The carrier holds a 10.3 x 38 mm fuse and swings it by hand into two live clips and out again; 300,000 a year. X runs forward from the rail, Y up from mid-height.

It turns 66 degrees in two 7.05 mm side holes at X 41, Y -7.2, in a chamber 14.4 mm wide. Outside the housing's front it may be 17.8 mm wide and reach X 70. Shut, the fuse stands upright at X 29.8 with its foot at Y -23.1. The clips' jaws, 5.6 mm wide at Y 13 and -17.6, leave 9.3 mm between them. Open, the fuse is loaded from its upper end.

An insert 10.8 mm wide with a lamp goes in from below, its 1.8 mm web at X 42.8. Its two sprung feelers, 2 mm wide, reach back to the fuse's caps, the upper through the pocket's wall and the lower beneath the body's foot, and feed the lamp. A lens 12.2 x 4.6 mm sits in front at Y -5.1. Where poles are ganged, a 3 mm tie runs through their handles at X 54.8, Y 6.1. A hand may press the handle's end with 50 N, which puts up to 190 N on the pivots. The carrier must insulate and resist flame.

Thin webs under hand load and a pivot that must keep its size call for a stiff, steady plastic: flame-retardant PBT with 30 % glass, injection-moulded and parted in the middle plane.

The handle's tip is 35 mm from the pivot, against 23 and 15 mm for the two caps, so the hand gains leverage on both clips. Two stubs, 6.8 mm across with a 4.4 mm bore, carry the 190 N at 4.5 MPa in shear.

The fuse pocket tapers from 11.3 mm at its upper end to 10.6 mm at the foot, which is draft and lead-in at once. Behind the fuse runs a spine 6 mm wide. It passes between the jaws and pushes the lower cap home, while the body pushes the upper one. A ring round the fuse and the spine's foot draw the caps out.

The handle is cored from both sides to a 1.4 mm web. Side windows catch the barbs of insert and lens.

The part in CadQuery (millimetres):

```python
"""Carrier. Body and spine push the upper and the lower cap into their clips; the ring and the spine's foot draw them out."""

import math
import cadquery as cq

DRAFT, PLAY = 0.5, 0.2
SIDE = 8.75
NOSE = 22.5
BROW = (54.6, 19.5)
PIVOT = (41, -7.2)
PIVOT_D = 7
FUSE_D = 10.3
FUSE_X = 29.8
FUSE_FOOT = -23.1
CHEEK, CARRIER_BACK, CARRIER_FOOT, RIB, HANDLE_WEB = 7, 34.5, -11.4, 3, 1.4
FACE_TOP, FACE_FOOT, SPINE_BACK, SPINE_FRONT, RING_SIDE, RING_FOOT, RING_TOP = (55.8, -2.2), (52.2, -10.7), 22.8, 25.4, 6.85, -2.5, 6.5
TIE_HOLE, TIE_D, STUB_BORE = (54.8, 6.1), 3, 4.4
LENS_Y, LENS_L, LENS_H = -5.1, 12.2, 4.6
BODY_LINE = [(CARRIER_BACK, 13.5, 0.4), (CARRIER_BACK, -8.6), (36, CARRIER_FOOT), (48, CARRIER_FOOT), (50, FACE_FOOT[1]),
             FACE_FOOT, FACE_TOP, (56.4, -1), (53, 5), (50.2, 8.6), (52, 12.8)]
HANDLE_LINE = [(49.4, 8.5), (53.7, 3.4, 10), (56.2, -2.05), (57.55, -2.65), (58.1, -1, 2), (58.2, 0.4, 0.3), (57.2, 0.9, 0.4), (58.4, 5.9, 0.4),
               (59.5, 6.1, 0.3), (60.6, 12.6, 30), (61.4, 21.5, 0.5), (60.3, 22.1, 0.5), BROW]
HOLLOW_LINE = [(50.7, 8.6, 0.2), (53.4, 5.6), (58.2, 7.4, 0.5), (59.5, 12.7), (60.2, 20.8, 0.3), (55.4, 18.7, 0.5)]
TONGUE_LINE = [(CARRIER_BACK + 0.3, 13), (47, 12.5), (43, 13.3, 8), (39.6, 15.6, 6), (37, 20, 1.5), (CARRIER_BACK + 0.3, 20.1, 0.4)]
SPINE_LINE = [(SPINE_BACK, 12.6, 0.4), (SPINE_BACK, 4, 3), (SPINE_BACK - 1, 0, 3), (SPINE_BACK - 1, FUSE_FOOT + 3, 3),
              (SPINE_BACK, FUSE_FOOT + 0.1), (24, FUSE_FOOT - 1.3), (FUSE_X - 0.5, FUSE_FOOT - 1.3, 0.4),
              (FUSE_X - 0.5, FUSE_FOOT), (SPINE_FRONT, FUSE_FOOT), (SPINE_FRONT, 9), (23.8, 10.3, 0.5), (23.7, 12.6)]
CRADLE_LINE, CRADLE_SIDE = [(33.2, 10), (35, 10), (35, 11.8), (33.2, 11.8, 0.4)], 5.9  # a lip on each side of the tongue
JAW_RELIEF = [(26, RIB + 0.1), (19.3, 4.35), (18, 5.4), (18, SIDE), (26, SIDE)]  # radius from the pivot, and Z
BAY, BAY_BACK, BAY_FRONT, BAY_TOP, FEELER_SLOT, SLOT_TOP = 5.7, 36.4, 51.2, 11.8, 3.3, 14
LENS_SEAT, LENS_LEG, LENS_BARB = 52.6, 2.2, 47.6
WEB_X = 42.8
WEB_T = 1.8
BARB_Y = 10.4
SEAM = cq.Plane.XY()
FRONT = cq.Plane.YZ()  # sketch in (Y, Z), extrude along X
PLAN = cq.Plane(origin=(0, 0, 0), xDir=(1, 0, 0), normal=(0, 1, 0))  # sketch in (X, -Z), extrude along Y


def bends(corners):
    """Each corner's point, the directions into and out of it, and its radius."""
    points = [cq.Vector(c[0], c[1], 0) for c in corners]
    for i, point in enumerate(points):
        after = points[(i + 1) % len(points)]
        radius = corners[i][2] if len(corners[i]) == 3 else 0
        yield point, (point - points[i - 1]).normalized(), (after - point).normalized(), radius


def outline(corners, plane=SEAM, offset=0):
    """A closed outline through (x, y) or (x, y, corner radius)."""
    sketch = cq.Workplane(plane).workplane(offset=offset)
    for i, (point, into, out, radius) in enumerate(bends(corners)):
        half_turn = into.getAngle(out) / 2
        reach = radius * math.tan(half_turn)
        start = point - into * reach
        sketch = sketch.lineTo(start.x, start.y) if i else sketch.moveTo(start.x, start.y)
        if radius:
            middle = point + (out - into).normalized() * (radius / math.cos(half_turn) - radius)
            end = point + out * reach
            sketch = sketch.threePointArc((middle.x, middle.y), (end.x, end.y))
    return sketch.close()


def inset(corners, distance):
    """The corners with every side moved inward; the rounded ones keep their centres."""
    area = sum(a[0] * b[1] - a[1] * b[0] for a, b in zip(corners, corners[1:] + corners[:1]))
    turn = math.copysign(1, area)
    moved = []
    for point, into, out, radius in bends(corners):
        inward = cq.Vector(0, 0, turn).cross(into + out)
        place = point + inward * (distance / (1 + into.dot(out)))
        if radius:
            convex = into.cross(out).z * turn > 0
            moved.append((place.x, place.y, radius - distance if convex else radius + distance))
        else:
            moved.append((place.x, place.y))
    return moved


def box(x0, x1, y0, y1, *radius):
    return [(x0, y0, *radius), (x1, y0, *radius), (x1, y1, *radius), (x0, y1, *radius)]


def oblong(x, y, length, width, *radius):
    return box(x - length / 2, x + length / 2, y - width / 2, y + width / 2, *radius)


def flipped(corners):
    """The same corners mirrored about the first axis, in the order that carries an outline on."""
    return [(x, -y, *radius) for x, y, *radius in reversed(corners)]


def narrowing(length, draft=DRAFT):
    return abs(length) * math.tan(math.radians(draft))


def disc(centre, diameter, start, end, plane=SEAM, draft=DRAFT):
    """A drafted round: full size at start, narrowing toward end."""
    base = plane.toWorldCoords((centre[0], centre[1], start))
    direction = plane.zDir * (1 if end > start else -1)
    radius = diameter / 2
    cone = cq.Solid.makeCone(radius, radius - narrowing(end - start, draft), abs(end - start), base, direction)
    return cq.Workplane(obj=cone)


def prism(corners, start, end, plane=SEAM):
    """A drafted extrusion of a list of corners: full size at start, narrowing toward end."""
    wires = [outline(corners, plane, start).val(),
             outline(inset(corners, narrowing(end - start)), plane, end).val()]
    return cq.Workplane(obj=cq.Solid.makeLoft(wires, True))


def both(corners, half):
    """A drafted extrusion to each side of the seam."""
    return prism(corners, 0, half).union(prism(corners, 0, -half))


def carrier_cores():
    """The cartridge pocket, the indicator bay and the lens seat"""
    pocket = disc((FUSE_X, 0), FUSE_D + 1.1, NOSE + 1.5, FUSE_FOOT, PLAN)
    guides = [corner for x in (WEB_X - 1.2, WEB_X + WEB_T + 0.3) for corner in ((x, BAY), (x, BAY - 1), (x + 0.9, BAY - 1), (x + 0.9, BAY))]
    half = [(CARRIER_BACK - 1, FEELER_SLOT / 2), (BAY_BACK, FEELER_SLOT / 2), (BAY_BACK, BAY, 0.5), *guides, (BAY_FRONT, BAY)]
    bay = (
        prism(half + flipped(half), CARRIER_FOOT - 1, BAY_TOP, PLAN)
        .union(prism(box(CARRIER_BACK - 0.5, BAY_BACK + 1.8, -1.38, 1.38), BAY_TOP - 1, SLOT_TOP, PLAN))  # room for the upper feeler in the tongue
        .cut(both([(52, 1), (48.2, 7), (48, 13), (52, 13)], SIDE))  # wall behind the handle's hollow
    )
    mouth = FACE_TOP[0] + 1
    slots = [
        cq.Workplane(FRONT).workplane(offset=x).center(LENS_Y, 0)
        .slot2D(LENS_L + 0.25 - 2 * narrowing(mouth - x), LENS_H + 0.25 - 2 * narrowing(mouth - x), 90).val()
        for x in (mouth, LENS_SEAT)
    ]
    seat = cq.Workplane(obj=cq.Solid.makeLoft(slots, True))
    window = prism(oblong(LENS_Y, 0, LENS_LEG + 2 * PLAY, 2 * BAY - PLAY), LENS_SEAT + 1, BAY_FRONT - 0.5, FRONT)
    return pocket, bay, seat.union(window)


half = [(SPINE_BACK + 0.1, -RING_SIDE, 6.6), (BAY_BACK, -RING_SIDE)]
ring = outline(half + flipped(half), PLAN).extrude(BAY_TOP, both=True)
ring = ring.intersect(both([(22, RING_FOOT), (36, RING_FOOT), (36, RING_TOP), (FUSE_X, RING_TOP, 4), (22, 10.8)], SIDE))
for relief in (JAW_RELIEF, flipped(JAW_RELIEF)):  # its sides swing clear of the upper jaws
    ring = ring.cut(cq.Workplane("XZ", origin=(*PIVOT, 0)).polyline(relief).close().revolve(360, (0, 0, 0), (0, 1, 0)))

windows = [box(WEB_X - 0.08, WEB_X + WEB_T + 0.08, BARB_Y - PLAY, BAY_TOP - 0.1), oblong(LENS_BARB + PLAY - 1, LENS_Y, 2, LENS_LEG + 2 * PLAY)]
coring = [(52.2, -1.6, 0.3), (55, -1.6, 0.3), (52.2, 3.4, 0.3)]
carrier = (
    both(BODY_LINE, CHEEK)
    .union(both(HANDLE_LINE, SIDE))
    .union(both(TONGUE_LINE, RIB))
    .union(both(SPINE_LINE, RIB))
    .union(both(CRADLE_LINE, CRADLE_SIDE))
    .union(ring)
)
for side in (1, -1):
    hollow = prism(HOLLOW_LINE, side * SIDE, side * HANDLE_WEB / 2).cut(
        disc(TIE_HOLE, TIE_D + 2, side * SIDE, side * HANDLE_WEB / 2, draft=-DRAFT)
    )
    carrier = (
        carrier.union(disc(PIVOT, PIVOT_D - PLAY, side * (CHEEK - 0.5), side * (SIDE - PLAY)))
        .cut(disc(PIVOT, STUB_BORE, side * SIDE, side * (BAY + 0.9)))
        .cut(hollow)
        .cut(disc(TIE_HOLE, TIE_D + 0.15, side * SIDE, 0))
        .cut(prism(coring, side * CHEEK, side * HANDLE_WEB / 2))
    )
    for window in windows:  # for the barbs of insert and lens
        carrier = carrier.cut(prism(window, side * CHEEK, side * (BAY - 0.5)))
for core in carrier_cores():
    carrier = carrier.cut(core)

result = carrier
```
